A cabinet's welded frame needs a cross member at the very top and the very bottom of its front, 40 a year in all. Measured from the member's middle, the two uprights, 40 mm square 304 stainless tube, have their inner faces at ±824.5 mm, and two fore-and-aft rails join its back at ±416 mm, each bringing up to 150 N. A folded front panel of up to 10 kg is held at each member by six M4 screws at ±470, ±620 and ±780 mm on its centre line. They enter from above at the top of the frame and from below at the bottom, and reach 8.5 mm into the member. Welding may pull the frame out of true by a millimetre or so.

I saw it from 40 mm square 304 tube, 1,649 mm long, so that it butts between the uprights, matches their faces and welds to them without a change of metal. The wall is 4 mm because the panel screws thread straight into it: that gives an M4 thread one diameter of length, with no inserts. Bending hardly matters. Two loads of 150 N, 408 mm in from the ends, make 61 N m, and on a section modulus of about 5,800 mm³ that is 11 MPa.

The six holes are drawn through both walls, so that one drawing serves at the top, where screws come from above, and at the bottom, where they come from below. They are drilled and tapped only after the frame is welded, spotted through the panel, so that weld distortion doesn't shift them. The screws reach only the wall that they enter by, so the far wall can be left undrilled.

The part in build123d (millimetres):

```python
"""Front rail."""

from build123d import *

SKIN = 1.5
TUBE = 40
TUBE_WALL = 3
TAPPED_WALL = 4
TUBE_R = 6
PANEL_M = 4
SHIM = 2
HALF_W = 868
FRONT_X = HALF_W - SKIN - SHIM - TUBE / 2
RAIL_HOLES = (-780, -620, -470, 470, 620, 780)
CUT = Mode.SUBTRACT


def level(z):
    return Plane.XY.offset(z)


def side(x):
    """Looks to the right; its x and y are the cabinet's y and z."""
    return Plane.YZ.offset(x)


HOME = Location()


def on(plane, points):
    """Seats on a plane: a screw's head lies on the side that the plane looks to."""
    return [plane.location * Pos(*p) for p in points]


def span(middle, size):
    return middle - size / 2, middle + size / 2


def corners(xs, ys):
    return [(xs[0], ys[0]), (xs[1], ys[0]), (xs[1], ys[1]), (xs[0], ys[1])]


def outline(points, r=0):
    """A polygon; r rounds every corner, and a third number rounds its own."""
    with BuildSketch() as sketch:
        turn = sum(a[0] * b[1] - a[1] * b[0] for a, b in zip(points, [*points[1:], points[0]]))
        Polygon(*[p[:2] for p in (points if turn > 0 else points[::-1])], align=None)
        for p in points:
            if radius := p[2] if len(p) > 2 else r:
                fillet(sketch.vertices().sort_by_distance((*p[:2], 0))[0], radius)
    return sketch.sketch


def slab(plane, points, t, r=0, mode=Mode.ADD):
    """Extrudes an outline by t along the plane's normal."""
    extrude(plane * outline(points, r), amount=t, dir=plane.z_dir, mode=mode)


def boss(d, z0, z1, seats=(HOME,), mode=Mode.ADD):
    with Locations(*[s * Pos(0, 0, (z0 + z1) / 2) for s in seats]):
        Cylinder(d / 2, abs(z1 - z0), mode=mode)


def drill(seats, d, depth, start=0):
    boss(d, -start - depth, -start, seats, CUT)


def tube(length, ends=0, wall=TUBE_WALL):
    """Square frame tube along x; ends slants both cuts alike."""
    extra = TUBE * bool(ends)
    slab(side(-length / 2 - extra), corners(span(0, TUBE), span(0, TUBE)), length + 2 * extra, TUBE_R)
    slab(side(-length), corners(span(0, TUBE - 2 * wall), span(0, TUBE - 2 * wall)), 2 * length, TUBE_R - wall, CUT)
    for way in (1, -1) * bool(ends):
        with Locations(Pos(way * length / 2, 0, 0) * Rot(0, 0, ends) * Pos(way * TUBE, 0, 0)):
            Box(2 * TUBE, 3 * TUBE, 3 * TUBE, mode=CUT)


with BuildPart() as rail:
    tube(2 * FRONT_X - TUBE, wall=TAPPED_WALL)
    drill(on(level(TUBE / 2), [(x, 0) for x in RAIL_HOLES]), PANEL_M, TUBE)

result = rail.part
```
